The upright edges of a cabinet door need a cover that also frames its front. The door's core is a veneered MDF slab, 515 mm high and 22 mm thick; strips 2 mm thick already cover its upper and lower ends and are flush with its upright edges. A 6 mm oak facing will be glued on the slab's front and needs a border to lie against. The door closes inside a case whose side stands 5 mm from the slab's edge, and at least 2.5 mm of that must stay open. Fingers and passing toys touch the edge. Six per cabinet make 12,000 a year.

The strip does two jobs: it hides the MDF and forms the wall of a rebate for the facing. Flush with the slab's inner face, it must be 22 + 6 = 28 mm wide.

I make it of solid oak, 2 mm thick, which leaves a 3 mm gap to the case. Oak can be rounded where veneer can't, so both long outer edges get a 1.5 mm radius, which stays inside the 2 mm.

Its length is 519 mm, the slab plus both end strips, so it covers their ends and the upright edge shows one unbroken piece of oak from top to bottom. The grain runs along the length, where oak hardly moves, and the strip stays glued through the seasons. It is moulded in long lengths and sawn square.

The model, in FreeCAD:

```python
"""Door side edging, drawn lying down: its length runs along x, and its outer face is at y = 0."""

import FreeCAD as App
import Part
from FreeCAD import Vector

CASE_H = 555
BOARD = 15
INNER_H = CASE_H - 2 * BOARD
EDGING = 2                                        # each board is cut this much smaller at an edged side
ROUND = 1.5                                       # eased edges; the other arrises, broken in sanding, are drawn square
GAP = 3
DOOR_H = INNER_H - 2 * GAP
DOOR_T = 28
length = DOOR_H
width = DOOR_T

edging = Part.makeBox(length, EDGING, width, Vector(-length / 2, 0, -width / 2))
outer_edges = [
    e for e in edging.Edges
    if abs(e.CenterOfMass.x) < 1e-6 and abs(e.CenterOfMass.y) < 1e-6
]
edging = edging.makeFillet(ROUND, outer_edges)

result = edging
Part.show(result)
```
